Behind a robot's turning column, a 48 mm cable conduit has to be held clear before it climbs the arm. The bracket starts from a level machined face with two M8 threads, 56 mm apart across the robot; take the point midway between them as datum. A motor stands 31 mm ahead of that line.

The conduit clamp hangs by one M8 screw from a level surface facing down, 214 mm behind the datum and 193 mm above it. Allow 100 N for the conduit's weight and its jerks as the robot swings. It is an ordinary factory hall with some coolant mist, and we fit 1,200 a year.

Two level surfaces at different heights, joined by a slope, need just two bends. I cut one strip of S235 by laser and crank it on the brake, 55° up and 55° back, with an inside radius equal to the thickness. A welded bracket would add joints and fixtures for the same job.

The strip is 110 mm wide and 6 mm thick. At the screw line, less the two 9 mm holes, 100 N × 214 mm bends it to 39 MPa, and the clamp end sags by about 1 mm. That is stiff enough to keep the conduit from whipping. The front edge ends 18 mm ahead of the screws, 13 mm short of the motor.

Corners are rounded to 12 mm because cables and hands pass close by. Powder coating guards the steel against the mist.

CAD program (build123d, mm):

```python
"""Column bracket."""

import math
from types import SimpleNamespace as Sizes
from build123d import *

CLEAR = {3: 3.4, 4: 4.5, 5: 5.5, 6: 6.6, 8: 9, 10: 11, 12: 13.5, 16: 17.5, 20: 22}


def outline(corners):
    """A face through corners (x, y), or (x, y, radius) where they are rounded."""
    points, turns = [Vector(c[0], c[1]) for c in corners], []
    for k, corner in enumerate(corners):
        here = points[k]
        if len(corner) == 2:
            turns.append([here])
            continue
        back, on = (points[k - 1] - here).normalized(), (points[(k + 1) % len(points)] - here).normalized()
        half = math.acos(back.dot(on)) / 2
        reach = corner[2] / math.tan(half)
        turns.append([here + back * reach, here + (back + on).normalized() * corner[2] * (1 / math.sin(half) - 1), here + on * reach])
    edges = []
    for turn, following in zip(turns, turns[1:] + turns[:1]):
        edges += [Edge.make_three_point_arc(*turn)] if len(turn) > 1 else []
        edges += [Edge.make_line(turn[-1], following[0])] if (turn[-1] - following[0]).length > 1e-6 else []
    face = Face(Wire(edges))
    return face if face.normal_at().Z > 0 else -face


def oblong(x0, x1, y0, y1, *radius):
    return [(x0, y0, *radius), (x1, y0, *radius), (x1, y1, *radius), (x0, y1, *radius)]


def disc(d, at=(0, 0)):
    return Face(Wire.make_circle(d / 2, Plane((*at, 0))))


K_FACTOR = 0.38  # the inner radius is one thickness


def allowance(sheet, angle):
    return math.radians(abs(angle)) * sheet.thick * (1 + K_FACTOR)


def bend_axis(sheet, x, angle):
    return Pos(x - allowance(sheet, angle) / 2, 0, 2 * sheet.thick if angle > 0 else -sheet.thick)


def leg(sheet, count):
    """Where the flat lies after so many bends."""
    at = Location()
    for x, angle in sheet.bends[:count]:
        pivot = bend_axis(sheet, x, angle)
        at = at * pivot * Rot(0, -angle, 0) * pivot.inverse() * Pos(-allowance(sheet, angle), 0, 0)
    return at


def folded(sheet):
    flat = outline(sheet.corners).cut(*[disc(d, spot) for d, spots in sheet.holes for spot in spots], *[outline(w) for w in getattr(sheet, "windows", [])])
    edges = [-2000, *[x + s * allowance(sheet, angle) / 2 for x, angle in sheet.bends for s in (-1, 1)], 2000]
    strips = [(flat & outline(oblong(a, b, -2000, 2000))).faces()[0] for a, b in zip(edges, edges[1:])]
    for k, strip in enumerate(strips):
        at = leg(sheet, k // 2)
        if k % 2:
            x, angle = sheet.bends[k // 2]
            box = strip.bounding_box()
            edge = Plane.YZ.offset(box.min.X).location * outline(oblong(box.min.Y, box.max.Y, 0, sheet.thick))
            revolve(at * edge, Axis((0, 0, 0), (0, -angle, 0)).located(at * bend_axis(sheet, x, angle)), abs(angle))
        else:
            extrude(at * strip, amount=sheet.thick, dir=Plane(at).z_dir)


COLUMN_BRACKET = Sizes(thick=6, corners=oblong(-18, 350, -55, 55, 12), holes=[(CLEAR[8], [(0, -28), (0, 28), (312, 0)])], bends=[(24, 55), (258, -55)])
sizes = COLUMN_BRACKET

with BuildPart() as piece:
    folded(sizes)

result = piece.part
```
